The quadcopter stands on four of these, one under each folding arm. The arm is a 3 mm plate with a 3.2 mm hole, and an M3 x 6 screw comes down through it. The leg's top face bears on the plate's underside.

Other screws hang 19.5 mm below that face, and they must stay off a flat floor. When the arm folds, the leg swings in beside the body and its axis stops 6.6 mm from the nearest deck edge.

The craft weighs about 6 N. In a tilted landing a single leg meets the ground first and takes all of that, and more at touch-down. Grass, grit and knocks are normal. 4,000 a year.

With screws hanging 19.5 mm down, a 22.5 mm leg leaves them 3 mm above the floor. It is turned from aluminium 6061-T6 bar and anodised.

The ends are 5.2 mm across, so the folded leg clears the deck by 6.6 - 2.6 = 4 mm. Between them the leg narrows to 3.8 mm, which saves about 0.3 g. Even if the craft's full 6 N pushed the foot sideways, the upper end of that waist would see 6 x 16.3 / 5.4 = 18 MPa, so there is plenty left for a hard touch-down.

The screw has 6 - 3 = 3 mm left below the arm. The blind M3 thread is 3.8 mm deep, so the screw clamps before it runs out of thread. The drilled hole keeps its full width for 4.6 mm, and the leg starts to narrow only at 5 mm. Both end faces have a 0.2 mm chamfer.

CAD program (build123d, mm):

```python
"""Leg. Its foot stands on z = 0; the top face, which meets the arm, is at z = LEG_L."""

import math
from build123d import *

LEG_L = 22.5
POST_END = 5
POST_TAPER = 1.2
LEG_D, LEG_WAIST_D = 5.2, 3.8
LEG_THREAD, LEG_DRILL = 3.8, 4.6
EDGE = 0.2


def waisted_post(length, d, waist_d):
    """Half section of a post with a wider end at top and bottom."""
    r, w = d / 2, waist_d / 2
    half = [(r - EDGE, 0), (r, EDGE), (r, POST_END), (w, POST_END + POST_TAPER)]
    with BuildSketch(Plane.XZ) as section:
        Polygon((0, 0), *half, *[(x, length - z) for x, z in half[::-1]], (0, length), align=None)
    return section.sketch


def tapped_hole(d, pitch, thread, drill):
    """Half section of a blind tapped hole that goes up from z = 0."""
    core = (d - pitch) / 2
    with BuildSketch(Plane.XZ) as section:
        Polygon((0, 0), (d / 2, 0), (d / 2, thread), (core, thread), (core, drill), (0, drill + core / math.tan(math.radians(70))), align=None)
    return section.sketch


with BuildPart() as leg:
    revolve(waisted_post(LEG_L, LEG_D, LEG_WAIST_D), Axis.Z)
    hole = revolve(tapped_hole(3, 0.5, LEG_THREAD, LEG_DRILL), Axis.Z, mode=Mode.PRIVATE)
    mirror(hole, Plane.XY.offset(LEG_L / 2), mode=Mode.SUBTRACT)

result = leg.part
```
